This is the joint between a hip drive and the tubular thigh of a lunar walking craft. The datum is the hip axis where it crosses the thigh tube's centre line.

Requirements:
- The drive's hub face lies 19 mm to one side of the centre line. The hub is 40 mm across, with a 16 mm pilot 2.8 mm proud. A 24 mm circle carries eight M4 threads and four 3 mm pins, 2.5 mm proud.
- The thigh is aluminium tube, 35 mm outside with a 2 mm wall. It starts 46 mm from the axis, and the knee is at 380 mm.
- On the other side a 12 mm rod runs alongside, its axis 26 mm from the centre line. At landing it pulls with 1 kN, which the thigh takes as thrust.
- A thin sensor lead must pass from the tube to the open space beside the hub.
- At landing the hip carries 99 N m, falling evenly to nothing at the knee. 
- Twelve a year; the joint must not loosen with heat and cold.

The load has to step 19 mm sideways from hub to tube within 46 mm, so I mill the piece from solid 7075.

On the hub lies a 10 mm plate with a 22 mm end radius. Its 33 mm recess leaves a 3 mm floor under the M4 heads. From 30 mm out it grows into a block that fills the space from hub face to tube, then ends in a shoulder. On the rod's side the block stays within 17.5 mm of the centre line, 2.5 mm short of the rod.

A spigot 40 mm long enters the tube. At 30.7 mm in a 31 mm bore it leaves 0.15 mm of glue all round. A 4.1 mm cross hole takes rivets in case the bond fails. It runs parallel to the hip axis, where the main bending stress is nil.

The plate beside the recess works hardest. The rod's 1 kN acts 40 mm from the plate's middle, and with the main bending that makes some 150 MPa, which 7075 bears easily. A 25 mm bore in the spigot and a 16 mm one through the block let the lead out.

The part in build123d (millimetres):

```python
"""Thigh root."""

import math
from build123d import *

RIVET_HOLE = 4.1
CLEAR = {3: 3.4, 4: 4.5, 5: 5.5, 6: 6.6, 8: 9, 10: 10.5}
HUB_PILOT = 16
LINK_FLOOR = 3
LINK_RECESS = 33
DOWELS = 4
DOWEL_SLIP = 3.03
CUP_PCD = 24
CUP_SCREWS = 8
ROOT_T = 10
THIGH_D = 35
THIGH_WALL = 2
THIGH_FACE, LINK_HUB_R = 19, 22
ROOT_BLOCK = 30
ROOT_SHOULDER = 46
THIGH_SPIGOT = 40
GLUE_GAP = 0.3
SPIGOT_GRIP, TUBE_RIVET = 5, 20
UP = (Align.CENTER, Align.CENTER, Align.MIN)
CUT = Mode.SUBTRACT


def sin(angle):
    return math.sin(math.radians(angle))


def cos(angle):
    return math.cos(math.radians(angle))


def polar(r, angle):
    return r * cos(angle), r * sin(angle)


def facing(point, way, x=None):
    """A place whose z axis points along way."""
    return Plane(origin=point, x_dir=x, z_dir=way).location


def circle_of(pcd, count, z=0, start=0):
    return [Pos(*polar(pcd / 2, start + 360 * k / count), z) for k in range(count)]


def half(*points):
    """Half section of a round piece, as (r, z) or (r, z, chamfer)."""
    corners = []
    for before, (r, z, *edge), after in zip(points[-1:] + points, points, points[1:] + points[:1]):
        here = Vector(r, 0, z)
        corners += [here + (Vector(p[0], 0, p[1]) - here).normalized() * edge[0] for p in (before, after)] if edge else [here]
    return Face(Wire.make_polygon(corners))


def joined(corners):
    """The face inside corners, each a point or an arc's three points, counter-clockwise."""
    edges = []
    for corner, after in zip(corners, corners[1:] + corners[:1]):
        if len(corner) == 3:
            edges.append(Edge.make_three_point_arc(*corner))
        if (corner[-1] - after[0]).length > 1e-6:
            edges.append(Edge.make_line(corner[-1], after[0]))
    face = Face(Wire(edges))
    return face if face.normal_at().Z > 0 else -face


def around(*circles):
    """An outline drawn taut, counter-clockwise, round circles (x, y, r); a negative r is a hollow."""
    ways = [math.degrees(math.atan2(b[1] - a[1], b[0] - a[0]) - math.acos((a[2] - b[2]) / math.dist(a[:2], b[:2]))) for a, b in zip(circles, circles[1:] + circles[:1])]
    corners = []
    for (x, y, r), start, end in zip(circles, ways[-1:] + ways, ways):
        sweep = (end - start) % 360 - 360 * (r < 0)
        corners.append([Vector(x, y) + Vector(*polar(r, start + sweep * k)) for k in ((0, 0.5, 1) if r else (0,))])
    return joined(corners)


def bore(d, depth):
    """A hole from z = 0 down."""
    return Solid.make_cylinder(d / 2, depth, Plane.XY.offset(-depth))


def dowel_spots(z=0):
    return circle_of(CUP_PCD, DOWELS, z, 180 / CUP_SCREWS)


def output_face(t):
    """What a link t thick loses for a drive's hub, which lies on z = 0: pilot bore, holes for screws and dowels, and a recess for the heads."""
    with BuildPart() as room:
        revolve(half((0, 0), (HUB_PILOT / 2, 0), (HUB_PILOT / 2, -LINK_FLOOR), (LINK_RECESS / 2, -LINK_FLOOR), (LINK_RECESS / 2, -t), (0, -t)), Axis.Z)
        with Locations(*circle_of(CUP_PCD, CUP_SCREWS)):
            add(bore(CLEAR[4], t))
        with Locations(*dowel_spots()):
            add(bore(DOWEL_SLIP, t))
    return room.part


def spigot(d, wall, length):
    """A hollow spigot along +x for a tube, with its two rivet holes."""
    r = d / 2 - wall - GLUE_GAP / 2
    with BuildPart() as plug:
        with Locations(Rot(0, 90, 0)):
            Cylinder(r, length, align=UP)
        with Locations(facing((length, 0, 0), (1, 0, 0))):
            add(bore(d - 2 * SPIGOT_GRIP, length), mode=CUT)
        with Locations((TUBE_RIVET, 0, 0)):
            Hole(RIVET_HOLE / 2)
    return plug.part


r = THIGH_D / 2
with BuildPart() as root:
    with BuildSketch(Plane.XY.offset(THIGH_FACE)):
        add(around((0, 0, LINK_HUB_R), (ROOT_BLOCK, -r, 0), (ROOT_BLOCK, r, 0)))
    extrude(amount=-ROOT_T)
    with BuildSketch(Plane.YZ.offset(ROOT_BLOCK)):
        add(around((0, 0, r), (r, THIGH_FACE, 0), (-r, THIGH_FACE, 0)))
    extrude(amount=ROOT_SHOULDER - ROOT_BLOCK)
    with Locations((ROOT_SHOULDER, 0)):
        add(spigot(THIGH_D, THIGH_WALL, THIGH_SPIGOT))
    with Locations(facing((ROOT_SHOULDER, 0, 0), (1, 0, 0))):
        add(bore(16, ROOT_SHOULDER - ROOT_BLOCK), mode=CUT)
    with Locations((0, 0, THIGH_FACE)):
        add(output_face(ROOT_T), mode=CUT)

result = root.part
```
